A gimbal camera tilts on a motor at one side; this is its pivot at the other. Distances are from the camera's flat side.

The camera's wall is 2 mm thick there, with an 8 mm hole on the axis and three M2 threads on a 26 mm circle. Four open 5 mm holes on a 16 mm circle, used earlier for a driver, must end up shut against rain.

A 688 bearing (8 x 16 x 5 mm) sits in a housing from 5.3 to 10.3 mm. The housing's front face is also at 5.3, and it is closed at 12. In assembly the housing slides 2.1 mm towards the camera, so the bearing must float on your part. A 2 x 8 mm dowel at 12.5 mm radius has to reach into the housing's stop slot, which is 5 mm deep. Seen from the housing, it sits 217.5 degrees anticlockwise from the M2 thread on the lens side; this angle sets where the tilt stops.

Loads are small: 7 N on the bearing, 8 N on the dowel. Quantity: 800 a year.

The housing's slide settles the lengths. Its face moves from 5.3 to 3.2 mm, so the flange is 3.2 mm thick. Its closed end moves from 12 to 9.9, so the journal stops at 9.7. That still leaves 4.4 mm of journal inside the 5 mm bearing.

The journal is 7.98 mm across, which lets the inner ring slide and takes up the tolerance across the yoke. On the back a 7.97 mm pilot, 1.5 mm long, centres the part in the camera's wall.

The flange is 44 mm across at the camera and tapers to 37. It covers the four open holes, and bedded in sealant it shuts them. Three countersunk holes keep the screw heads out of the housing's way. The dowel is pressed through the flange and stands out 4.8 mm, less than the slot's depth.

I turn it from 6061-T6. Held by its journal, the back is turned with the pilot, so the two run true. It is anodised.

The part in build123d (millimetres):

```python
"""Idler trunnion."""

import math
from functools import cache
from build123d import *

SERVO_STATOR_PCD = 26
PILOT_D = 8
PILOT_PLAY = 0.03
COLLAR_D = 44
COLLAR_TOP_D = 37
IDLER_T = 3.2
IDLER_BEARING = (8, 16, 5)
JOURNAL_TOP = 9.7
PITCH_STOP = (2, 8, 12.5, 217.5)
M2_CLEAR = 2.2
M2_SINK = 4.5
ADD, CUT = Mode.ADD, Mode.SUBTRACT
HERE = Location()
FLIP = Rot(180, 0, 0)


def outline(points, r=0):
    """A polygon with corners of radius r; a point's third number is its own radius."""
    runs = []
    for k, p in enumerate(points):
        at, radius = Vector(p[0], p[1]), p[2] if len(p) > 2 else r
        a, b = ((Vector(q[0], q[1]) - at).normalized() for q in (points[k - 1], points[(k + 1) % len(points)]))
        half = math.radians(a.get_angle(b)) / 2
        back = radius / math.tan(half)
        runs.append([at + a * back, at + (a + b).normalized() * (radius / math.sin(half) - radius), at + b * back] if radius else [at])
    edges = []
    for run, following in zip(runs, runs[1:] + runs[:1]):
        if len(run) == 3:
            edges.append(Edge.make_three_point_arc(*run))
        if (run[-1] - following[0]).length > 1e-6:
            edges.append(Edge.make_line(run[-1], following[0]))
    return Face(Wire(edges))


def disc(d, x=0, y=0):
    return Face(Wire.make_circle(d / 2, Plane((x, y, 0))))


def polar(r, angle):
    return r * math.cos(math.radians(angle)), r * math.sin(math.radians(angle))


def circle_of(pcd, count, start=0):
    return [polar(pcd / 2, start + 360 * k / count) for k in range(count)]


def across(axis, at):
    """The sketch plane square to an axis. Its coordinates are x, y for z; y, z for x; x, z for y."""
    return {"z": Plane.XY.offset(at), "x": Plane.YZ.offset(at), "y": Plane.XZ.offset(-at)}[axis].location


def pad(faces, a, b, axis="z", at=HERE, mode=ADD):
    """Extrudes sketches from a to b along an axis of the frame at."""
    frame = Plane(at)
    way = {"x": frame.x_dir, "y": frame.y_dir, "z": frame.z_dir}[axis]
    extrude([at * across(axis, a) * f for f in (faces if isinstance(faces, list) else [faces])], b - a, dir=way, mode=mode)


def cut(faces, a, b, axis="z", at=HERE):
    pad(faces, a, b, axis, at, CUT)


def spin(profile, places=(HERE,), mode=ADD):
    """Revolves a profile of (r, z) about the z of each place."""
    add([place * Solid.revolve(across("y", 0) * outline(profile), 360, Axis.Z) for place in places], mode=mode)


def sunk_holes(places, depth):
    """Countersunk holes for ISO 10642 M2; each place lies on the face, its z pointing out."""
    spin([(0, 0), (M2_SINK / 2, 0), (M2_CLEAR / 2, (M2_CLEAR - M2_SINK) / 2), (M2_CLEAR / 2, -depth), (0, -depth)], places, CUT)


def facing(axis, way, at, spots):
    """Places at spots of the plane square to an axis, their z pointing along it (way 1) or against it."""
    turn = FLIP if way == (1 if axis == "y" else -1) else HERE
    return [across(axis, at) * Pos(u, v) * turn for u, v in spots]


def collar_outside(height):
    return [(COLLAR_D / 2, 0), (COLLAR_D / 2, 1), (COLLAR_TOP_D / 2, height)]


IDLER_HOLES = circle_of(SERVO_STATOR_PCD, 3, 0)
TRUNNION_PILOT_H = 1.5


def trunnion_profile():
    pilot, journal = (PILOT_D - PILOT_PLAY) / 2, (IDLER_BEARING[0] - 0.02) / 2
    return [(pilot - 0.3, -TRUNNION_PILOT_H), (pilot, 0.3 - TRUNNION_PILOT_H), (pilot, 0), *collar_outside(IDLER_T), (journal, IDLER_T), (journal, JOURNAL_TOP - 0.3), (journal - 0.3, JOURNAL_TOP)]


def pitch_pin_spot():
    return polar(*PITCH_STOP[2:])


@cache
def make_idler_trunnion():
    with BuildPart() as trunnion:
        spin([(0, -TRUNNION_PILOT_H), *trunnion_profile(), (0, JOURNAL_TOP)])
        sunk_holes(facing("z", 1, IDLER_T, IDLER_HOLES), IDLER_T)
        cut(disc(PITCH_STOP[0], *pitch_pin_spot()), 0, IDLER_T)
    return trunnion.part


result = make_idler_trunnion()
```
